Five brackets hold a cable tray beside a robot track, and each is screwed to the side of a painted steel box beam whose wall is only 5 mm thick. This piece gives one bracket its threads and a flat seat 10 mm out from the beam. The bracket's flange is 6 thick and 120 high, with two M8 screws one above the other, 90 apart, the lower one 13 above the flange's lower edge. Tray, chain and cables put up to 150 N on a bracket, 221 mm out from the seat. Make 300 a year.

A 5 mm wall holds only four turns of an M8 thread. A 10 mm pad adds eight more and brings the seat to the distance asked.

The load is small: 150 N × 0.221 m = 33 N m. The upper screw stands 103 above the flange's lower edge, so it pulls with about 320 N. Plain S235 is enough, and it welds to the beam without care.

The blank is a rectangle 30 × 120, laser cut from plate. It is as high as the bracket's flange, which bears on it over all but 2 mm of its height, and 30 wide, which leaves 11 mm of steel on each side of the thread. Both M8 holes go right through and are drilled and tapped once the pad is welded on, so weld pull doesn't move them.

CAD program (FreeCAD, mm):

```python
"""Tray arm pad. Its origin is the middle of the face on the beam; its height runs along y, and z points out from the beam."""

import FreeCAD as App
import Part
from FreeCAD import Vector

ARM_SCREW_ZS = (325, 415)
ARM_SEAT = (30, 120, 10)
DOWN = Vector(0, 0, -1)
ARM_SCREW_D = 8


def pair(pitch):
    return (-pitch / 2, pitch / 2)


width, height, thickness = ARM_SEAT
pad = Part.makeBox(width, height, thickness, Vector(-width / 2, -height / 2, 0))
holes = [
    Part.makeCylinder(ARM_SCREW_D / 2, thickness, Vector(0, y, thickness), DOWN)
    for y in pair(ARM_SCREW_ZS[1] - ARM_SCREW_ZS[0])
]

result = pad.cut(holes)
Part.show(result)
```
